- Each rod eye in a robot's linkage runs on two taper roller bearings, back to back. This part keeps their inner rings apart and so sets their preload.
- Pin through the middle: 30 mm, slid in after the eye is built up. Its leading end tapers up from 20 mm.
- Inner rings: bore 30 mm, facing rims 37 mm across, nominally 6 mm apart. The exact distance follows from the bearings and from the width of the land in the eye that keeps their outer rings apart.
- Around it: the eye's bore, 49 mm. The rollers' cages turn just outside the rims.
- Load: the pin's nut clamps the whole stack with 50 kN.
- Runs in grease behind seals.
- Six to a robot, 1800 a year.

Length is the size that matters, since a few hundredths change the preload. The ring is therefore turned from tube slightly long, then ground on both ends, which also makes them parallel. The 6 mm is only nominal: bearings and eyes vary by more than those few hundredths. So each ring is ground to the distance measured for its own eye and bearings at the wanted preload, and stays with them.

Outside it is 36 mm, just within the 37 mm rims, so it cannot touch the cages. The bore is 30.2 mm, 0.1 mm a side over the pin, which slides through freely. Until the pin comes, nothing centres the ring: loose in the 49 mm bore it could drop 6.5 mm, and the pin's taper only catches it within about 5 mm. So it is stuck to an inner ring with grease, in the middle by eye, and the taper does the rest.

That leaves a thin ring for 50 kN. With 0.3 mm chamfers the end faces measure 30.8 to 35.4 mm, or 239 mm², so they see 209 MPa. Plain S235 would be almost at yield and could settle, losing the preload. C45 has a sound margin without hardening.

The model, in build123d:

```python
"""Rod sleeve."""

import math
from collections import namedtuple
from build123d import *

STOCK = 3  # a drill's cut starts this far above the face; this ring has no holes
Pivot = namedtuple("Pivot", "bore outer wide cup land spacer collar seal half")
ROD_PIVOT = Pivot(30, 55, 17, 13, 49, 36, 40, 7, 28)  # 32006
CAGE_ROOM = 6
SLEEVE_PLAY = 1


def rounded(corners):
    """A face through corners (x, y) or (x, y, radius)."""
    points, ends, edges = [Vector(c[0], c[1]) for c in corners], [], []
    for k, (p, c) in enumerate(zip(points, corners)):
        u, v = (points[k - 1] - p).normalized(), (points[(k + 1) % len(points)] - p).normalized()
        r, half = c[2] if len(c) > 2 else 0, math.radians(u.get_angle(v)) / 2
        ends.append((p + u * r / math.tan(half), p + (u + v).normalized() * (r / math.sin(half) - r), p + v * r / math.tan(half)) if r else (p,))
    for k, arc in enumerate(ends):
        edges.append(Edge.make_line(ends[k - 1][-1], arc[0]))
        if len(arc) > 1:
            edges.append(Edge.make_three_point_arc(*arc))
    return Face(Wire(edges))


def spun(profile):
    """A body of revolution about z through (r, z) or (r, z, radius)."""
    return Solid.revolve(Plane.XZ * rounded(profile), 360, Axis.Z)


def drill_size(h):
    return round((h.d - h.pitch) * 20) / 20 if h.pitch else h.d - 0.3 * h.reamed


def drill_depth(h):
    """How deep the drill's full diameter goes."""
    return h.depth + (0.8 if h.through else 0.1 if h.reamed else 2 * h.pitch)


def drill(*tables):
    """Cuts the holes from the piece being built."""
    tools = []
    for h in tables:
        r, core, deep = h.d / 2, drill_size(h) / 2, drill_depth(h)
        mouth = [(h.sink[0] / 2, STOCK), (h.sink[0] / 2, -h.sink[1]), (r, -h.sink[1])] if h.sink else [(r, STOCK)]
        step = [(r, -h.depth), (core, -h.depth)] if core < r else []
        end = [(r, -deep), (0, -deep)] if h.through else [*step, (core, -deep), (0, -deep - core * math.tan(math.radians(31)))]
        tool = spun([(0, STOCK), *mouth, *end])
        tools += [h.face.location * Pos(*spot) * tool for spot in h.spots]
    add(tools, mode=Mode.SUBTRACT)


def stack(p):
    """Half the width of a pivot over its collars."""
    return p.half + 2


def shoulder(p):
    """Half the distance between a pivot's bearings."""
    return stack(p) - (p.seal + 3) - p.wide


def profile(*corners):
    points, out = [Vector(c[0] / 2, c[1]) for c in corners], []
    for k, (p, c) in enumerate(zip(points, corners)):
        out += [p + (q - p).normalized() * c[2] for q in (points[k - 1], points[(k + 1) % len(points)])] if len(c) > 2 else [p]
    return [(round(p.X, 4), round(p.Y, 4)) for p in out]


def turned(outline, *holes):
    with BuildPart() as part:
        with BuildSketch(Plane.XZ):
            Polygon(*outline, align=None)
        revolve(axis=Axis.Z)
        if holes:
            drill(*holes)
    return part.part


def sleeve_profile(p, stock=0):
    """The ends, at z = 0 and z = length, are ground to set the bearings' preload. Only a sleeve over 12 long gets a thicker middle; this one has none."""
    bore, length, edge, belly = p.bore + 0.2, 2 * shoulder(p), 0.3 + stock, p.land - SLEEVE_PLAY
    middle = [(p.spacer, CAGE_ROOM), (belly, CAGE_ROOM, 1), (belly, length - CAGE_ROOM, 1), (p.spacer, length - CAGE_ROOM)] if length > 2 * CAGE_ROOM else []
    return profile((bore, -stock, edge), (p.spacer, -stock, edge), *middle, (p.spacer, length + stock, edge), (bore, length + stock, edge))


result = turned(sleeve_profile(ROD_PIVOT))
```
